- Top of a small outrunner's rotor: it joins the magnet can to the shaft.
- Heights are from the motor's mounting face.
- Can: 27.7 mm outside, 25.7 bore, top edge at z 20.
- Fourteen magnets, 4.45 mm wide and 1.2 thick, are bonded inside the can, evenly spaced, with their tops at z 18.5.
- Shaft: 3.17 mm, with a flat 1.3 mm from its axis, z 21.6 to 25.6. The cap locks there and must be adjustable in height.
- It rests on a 4.6 mm washer at z 20.8. The washer lies on the upper bearing, whose fixed tube is 10 mm across and ends at z 20.5. The stator below is 22 mm across, and its winding ends at z 20.
- A propeller collet begins at z 27.4.
- Torque 0.09 N m; 13,700 rpm in use, 24,420 unloaded.
- The winding needs cooling air.
- 20,000 a year.

At these speeds the can must run true to the shaft. I turn the cap from 6061-T6, with spigot, bore and cone in one chucking.

The spigot is 25.74 mm for a press fit in the can. It is short, so the joint is bonded too. Below it a ring reaches 1 mm down among the magnets, with fourteen seats 4.55 mm wide. They space the magnets with 0.1 mm of play, so no separate jig is needed for the bonding.

The inner face at z 20.8 meets the washer, and clears the bearing tube by 0.3 mm and the winding by 0.8 mm. Outside, a cone rises to a 7.5 mm neck that ends at z 27, 0.4 mm below the collet.

Four 6.3 mm vents leave spokes about 6 mm wide. One lies in line with the M3 set screw's hole at z 23.6, so a key reaches the screw across the vent. The hub there gives it about 4 mm of thread.

The model, in build123d:

```python
"""Bell cap."""

from build123d import *

MOTOR_D, MOTOR_H = 27.7, 27
STATOR_Z = 6.5
STATOR_H = 12
TUBE_TOP = 20.5
BEARING_BORE = 3.175
CAN_BORE, CAN_Z = 25.7, (5.3, 20)
POLES = 14
MAGNET_T = 1.2
GLUE = 0.05
SPIGOT_D, CAP_BORE = CAN_BORE + 0.04, 24  # 0.04 tight in the bare can, 0.05 once its bore is nickel-plated
COMB_D, COMB_H, COMB_GAP = CAN_BORE - 2 * GLUE, 1, 4.55  # teeth on the spigot's end space the magnets, with 0.1 of play
SHIM_T = 0.3
CAP_RIM_Z, CONE_D, CONE_Z, NECK_D = 21.2, 8.8, 25.4, 7.5
VENT_R, VENT_D = 8.8, 6.3
GRUB_Z = 23.6
LEAD_IN = 0.3
DOWN = (Align.CENTER, Align.CENTER, Align.MAX)


def bell_cap_profile():
    """(radius, z) from the neck round the outside to the inner face."""
    spigot, low, inner = SPIGOT_D / 2, STATOR_Z + STATOR_H, TUBE_TOP + SHIM_T
    return [(BEARING_BORE / 2, MOTOR_H), (NECK_D / 2 - LEAD_IN, MOTOR_H), (NECK_D / 2, MOTOR_H - LEAD_IN), (NECK_D / 2, CONE_Z), (CONE_D / 2, CONE_Z),
            (MOTOR_D / 2, CAP_RIM_Z), (MOTOR_D / 2, CAN_Z[1]), (spigot, CAN_Z[1]), (spigot, low + LEAD_IN), (COMB_D / 2, low),
            (COMB_D / 2, low - COMB_H), (CAP_BORE / 2, low - COMB_H), (CAP_BORE / 2, inner), (BEARING_BORE / 2 + LEAD_IN, inner), (BEARING_BORE / 2, inner + LEAD_IN)]


with BuildPart() as cap:
    with BuildSketch(Plane.XZ):
        Polygon(*bell_cap_profile(), align=None)
    revolve()
    with Locations((0, 0, MOTOR_H)), PolarLocations(VENT_R, 4):
        Cylinder(VENT_D / 2, MOTOR_H, align=DOWN, mode=Mode.SUBTRACT)
    with Locations((0, 0, STATOR_Z + STATOR_H)), PolarLocations(CAP_BORE / 2, POLES):  # a seat for each magnet's end
        Box(2 * MAGNET_T, COMB_GAP, COMB_H, align=DOWN, mode=Mode.SUBTRACT)
    with BuildSketch(Plane.YZ):  # M3 for the grub screw, reached over a vent
        with Locations((0, GRUB_Z)):
            Circle(1.5)
    extrude(amount=VENT_R, mode=Mode.SUBTRACT)

result = cap.part
```
